Four thin control leads cross the open space under a generator's cold plate. They need something to be tied to, so that they don't hang down on the bottom cover.

- It spans the case between two side walls, whose inner faces are 442 mm apart.
- Each wall is 1.5 mm thick and has one countersunk hole for an M3 screw, put in from outside. Both holes lie on one line, 24 mm above the bottom cover's inner face and 22 mm below the plate.
- Cable ties must fit anywhere along it, and nothing may cut the insulation.
- Load: the leads' weight, under 1 N.
- Dry, warm air from the fans.
- One per generator, 400 generators a year.

With under 1 N to carry, the ends decide the size, not bending. I saw round 6061-T6 bar, 10 mm in diameter, to 442 mm, so it fits exactly between the walls. A round bar has no edges along its length to cut a lead, and a tie closes on it in any direction.

Each end is drilled and tapped M3 on the axis, which leaves 3.5 mm of metal around the thread. An M3 x 10 countersunk screw spends 1.5 mm in the wall and enters by 8.5 mm. The thread is 10 mm deep, so the screw clamps the wall before it runs out of thread. A 4 mm countersink at the mouth clears the end of the screw's cone. It also leads the screw in, which helps when it is started from outside the case. The bar weighs about 94 g.

CAD program (OpenSCAD, mm):

```openscad
// Lacing bar.

$fn = 96;

WIDTH = 445;
T = 1.5;
INNER = WIDTH / 2 - T;
LACING_D = 10;
WALL_TAP = [3, 10, 4]; // thread, depth, and the countersink that clears the screw's cone
PITCH = 0.5;           // M3
eps = 0.01;

// Hole down from z = 0
module hole(d, depth) {
    translate([0, 0, -depth])
        cylinder(d = d, h = depth + eps);
}

module tapped(d, depth, mouth) {
    hole(d, depth);
    hole(d - PITCH, depth + 3 * PITCH);
    // 90 degree countersink
    translate([0, 0, -mouth / 2])
        cylinder(r1 = 0, r2 = mouth / 2 + eps, h = mouth / 2 + eps);
}

difference() {
    rotate([0, 90, 0])
        cylinder(d = LACING_D, h = 2 * INNER, center = true);
    for (s = [-1, 1])
        translate([s * INNER, 0, 0])
            rotate([0, s * 90, 0])
                tapped(WALL_TAP[0], WALL_TAP[1], WALL_TAP[2]);
}
```
